The rear door of a mower's electrical box shuts flush in its frame, and something must keep it from swinging on inward. Door and frame are both 2 mm sheet. The door's side edges are 352 mm from the middle, and the doorway's are at 353.5 mm. The doorway's top edge is 467.5 mm above the ground.

Use one stop at each side, centred 452 mm above the ground. The batteries are drawn out within 325 mm of the middle. Their strap reaches out to 353 mm, at 380 to 410 mm above the ground. Both must pass. The load is a door of about 2 kg, slammed by hand. Quantity: 800 a year.

Door and frame are equally thick, so a flat tab on the frame's inner face stops the door exactly flush, with no bend or adjustment. I cut it by laser from 2 mm DC01 and weld it on.

It measures 24 mm upright by 16 mm across, and is centred on the door's edge. That puts 8 mm behind the door and 6.5 mm on the frame, with the 1.5 mm gap between. Upright it spans 440 to 464 mm, just under the doorway's top edge and 30 mm above the strap's path. Its inner edge, 344 mm from the middle, clears the batteries. The corners are rounded by 2 mm, as hands reach past them.

The part in build123d (millimetres):

```python
"""Door stop, about its own centre: x is upright, y across, and z = 0 lies on the frame's inner face."""

from functools import cache
from math import hypot
from build123d import *

SKIN = 2
ADD = Mode.ADD


def face(corners):
    """A polygon; a corner given as (x, y, r) is rounded."""
    shape = Face(Wire.make_polygon([c[:2] for c in corners]))
    for x, y, r in (c for c in corners if len(c) > 2 and c[2]):
        shape = shape.fillet_2d(r, [min(shape.vertices(), key=lambda v: hypot(v.X - x, v.Y - y))])
    return shape if shape.normal_at().Z > 0 else -shape


def pad(plane, shape, amount, mode=ADD, both=False):
    """Extrudes a face, laid on the plane, along the plane's normal."""
    extrude(plane * shape, amount, dir=plane.z_dir, both=both, mode=mode)


def block(x, y, z, r=0, mode=ADD):
    """A box between three pairs of limits, its upright edges rounded by r."""
    pad(Plane.XY.offset(z[0]), face([(x[0], y[0], r), (x[1], y[0], r), (x[1], y[1], r), (x[0], y[1], r)]), z[1] - z[0], mode)


def span(size, middle=0):
    return middle - size / 2, middle + size / 2


@cache
def make_door_stop():
    with BuildPart() as stop:
        block(span(24), span(16), (0, SKIN), 2)
    return stop.part


result = make_door_stop()
```
